The floating brush deck of a robot vacuum hangs from the chassis by a link at each end; this is the right one, 4,000 a year, with some 20 N of weight and brush drag on it amid dust. With x rearward from the drive axle and z up from the floor, the chassis offers two 8 mm shoulder screws at x 42, z 63 and z 88, about the lower of which the deck swings 6.5 degrees each way, and the deck housing takes 4.2 mm screws at x 66, z 60 and x 134, z 58.5. A brush 54 across, on an axis at x 115, z 27, is drawn out sideways past the link; its end cap has a 56.5 mm spigot and a 5 mm peg at x 115, z 61.5, a litter drawer has a 5 mm peg at x 76, z 17.5, and the button that holds the cap turns on an M4 stud at x 75, z 27 against a 4 mm pin at x 68, z 35.

Since the brush must leave sideways, the link is a plate with an arch in it. The arch is 57 mm across, so the brush passes with 1.5 all round and the cap's spigot then fits it closely. The arch is open at the bottom, because the brush reaches the floor and the plate ends 12 mm above it.

With about 20 N to carry, 2 mm DC01 is ample. It is laser cut flat and painted; no bend is needed, for all neighbours lie in its plane.

An 8.2 mm hole turns on the lower shoulder screw. The upper one runs in a short slot, 8.5 wide, whose ends stop the deck at 6.5 degrees either way, so no separate stops are needed.

Holes of 5.5 mm receive the pegs of cap and drawer and keep both from turning. Two 4 mm holes take the button's stud and stop pin, pressed in, so nothing can work loose there.

The model, in FreeCAD:

```python
"""Right deck link. The brush slides out through its arch."""

from math import sin, tan
import FreeCAD as App
import Part
from FreeCAD import Vector

T2 = 2
STUD4 = 4
CLEAR4 = 5
SHOULDER_D = 8
DECK_PIVOT, DECK_STOP, DECK_SWING, LINK_Y = (42, 63), (42, 88), 6.5, 178
ROLLER_AT = (115, 27)
TROUGH_R = 28.5
DECK_FRONT = 60
DECK_ROOF = 54
DECK_HEM = 12
LINK_FRONT = 32
DECK_BACK = ROLLER_AT[0] + TROUGH_R + 3
LINK_SCREWS = [(66, 60), (134, 58.5)]
LATCH_STUDS = [(97, 27), (75, 27)]
LATCH_STOP = (-7, 8)
CAP_PEG = (ROLLER_AT[0], 61.5)
PEG_D = 5
TRAY_PEG = (76, 17.5)
SIDES = (-1, 1)
Y_AXIS = Vector(0, 1, 0)


def outline(y, points):
    """A polygon with round corners; a third number at a corner is that corner's own radius."""
    spots, corners = [Vector(p[0], y, p[1]) for p in points], []
    for k, (spot, point) in enumerate(zip(spots, points)):
        r = point[2]
        back = (spots[k - 1] - spot).normalize()
        on = (spots[(k + 1) % len(spots)] - spot).normalize()
        half = back.getAngle(on) / 2
        middle = (back + on).normalize()
        corners.append((spot + back * (r / tan(half)), spot + middle * (r / sin(half) - r), spot + on * (r / tan(half))))
    edges = []
    for k, corner in enumerate(corners):
        edges.append(Part.LineSegment(corners[k - 1][-1], corner[0]).toShape())
        edges.append(Part.Arc(*corner).toShape())
    return Part.Face(Part.Wire(edges))


def slot(y, a, b, width):
    a, b = Vector(a[0], y, a[1]), Vector(b[0], y, b[1])
    along = (b - a).normalize() * (width / 2)
    across = along.cross(Y_AXIS)
    return Part.Face(Part.Wire([
        Part.LineSegment(a + across, b + across).toShape(),
        Part.Arc(b + across, b + along, b - across).toShape(),
        Part.LineSegment(b - across, a - across).toShape(),
        Part.Arc(a - across, a - along, a + across).toShape(),
    ]))


def holes(y, spots, d, depth):
    return [Part.makeCylinder(d / 2, depth, Vector(x, y, z), Y_AXIS) for x, z in spots]


def swung(point, pivot, angle):
    """A point in (x, z) after a turn about +y."""
    arm = App.Rotation(Y_AXIS, angle).multVec(Vector(point[0] - pivot[0], 0, point[1] - pivot[1]))
    return (pivot[0] + arm.x, pivot[1] + arm.z)


def latch_stop(k):
    x, z = LATCH_STUDS[k]
    return (x + SIDES[k] * LATCH_STOP[0], z + LATCH_STOP[1])


def deck_link(k, y, foot):
    link = outline(y, [*foot, (DECK_BACK + 2, 64, 8), (114, 100, 8), (LINK_FRONT, 100, 8)]).extrude(Y_AXIS * T2)
    cuts = holes(y, [DECK_PIVOT], SHOULDER_D + 0.2, T2)
    ends = [swung(DECK_STOP, DECK_PIVOT, s * (DECK_SWING - 0.5)) for s in SIDES]
    cuts.append(slot(y, *ends, SHOULDER_D + 0.5).extrude(Y_AXIS * T2))
    cuts += holes(y, LINK_SCREWS, CLEAR4, T2)
    cuts += holes(y, [LATCH_STUDS[k], latch_stop(k)], STUD4, T2)
    return link.cut(cuts)


part = deck_link(1, LINK_Y, [(LINK_FRONT, DECK_ROOF, 8), (DECK_FRONT, DECK_HEM, 6), (DECK_BACK + 2, DECK_HEM, 3)])
part = part.cut(holes(LINK_Y, [ROLLER_AT], 2 * TROUGH_R, T2))
part = part.cut(holes(LINK_Y, [TRAY_PEG, CAP_PEG], PEG_D + 0.5, T2))

result = part
Part.show(result)
```
